A server's 12 V circuit board stands on posts above a steel floor. Steel back plates and solder tails hang below it, and this part keeps them from touching the floor. Datum: middle of the blade's front edge; x right, y back, z up, mm.

- Floor: top at z 1, flat out to x ±98.9.
- Lowest parts above it: two back plates at z 1.75, x ±37, y 190 to 286 and 354 to 450.
- To be covered: y 120 to 575, nearly the full width.
- Posts, 4.2 across, at (0,132), (±91,140), (±42,320), (±73.5,320), (0,478), (-91,500), (-40,568), and x -3 and 83 at y 501 and 563.
- Other posts stand at y 104 and 583.
- Air up to about 55 °C; it must not feed a fire.
- 100,000 a year.

Only 0.75 is free between the floor and the back plates, so the insulator is a film: 0.25 polycarbonate of flammability class V0, glued down. It leaves 0.5 of air beneath the plates.

One rectangle of 194 x 468 covers y 112 to 580. That clears the posts in front and behind without any notches, and stays 1.9 inside the floor's bends.

The 14 posts within it pass through holes of 5, which gives 0.4 all round for laying the film over them by hand. All the holes are alike and none is small, so a steel-rule die cuts the whole outline in one stroke. The corners are rounded by 3.

The model, in FreeCAD:

```python
"""Insulator. x and y are the brief's; z 0 is the film's underside, on the floor's top at the brief's z 1."""

import FreeCAD as App
import Part
from FreeCAD import Vector

BAY_X = (-55.5, 58.5)
FILM_T = 0.25
BRACKET_SCREW = (-6, 14)
CAGE_FEET = [(x, y) for x in (-30.5, 30.5) for y in (44, 104)]
CPU_Y = (238, 402)
NET_AT = (40, 532)
NET_HOLES = [(x, y) for x in (-43, 43) for y in (-31, 31)]
BAFFLE_Y = sum(CPU_Y) / 2
BOARD_SCREWS = [(76, 18), (-91, 140), (91, 140), (0, 132), (-42, BAFFLE_Y), (42, BAFFLE_Y), (-73.5, BAFFLE_Y), (73.5, BAFFLE_Y),
                (-91, 500), (0, 478), (-91, 583), (-40, 568), (91, 583)]
FOOT_SCREWS = [(bay + x, y) for bay in BAY_X for x, y in CAGE_FEET]
SPACERS = [(NET_AT[0] + x, NET_AT[1] + y) for x, y in NET_HOLES]
BOARD_HOLES = BOARD_SCREWS + [BRACKET_SCREW] + FOOT_SCREWS + SPACERS

film = Part.makeBox(194, 580 - 112, FILM_T, Vector(-194 / 2, 112, 0))
corners = [e for e in film.Edges if abs(e.tangentAt(e.FirstParameter).z) > 0.9]
film = film.makeFillet(3, corners)
holes = [Part.makeCylinder(5 / 2, FILM_T + 2, Vector(x, y, -1)) for x, y in BOARD_HOLES if 112 < y < 580]
film = film.cut(holes)

result = film
Part.show(result)
```
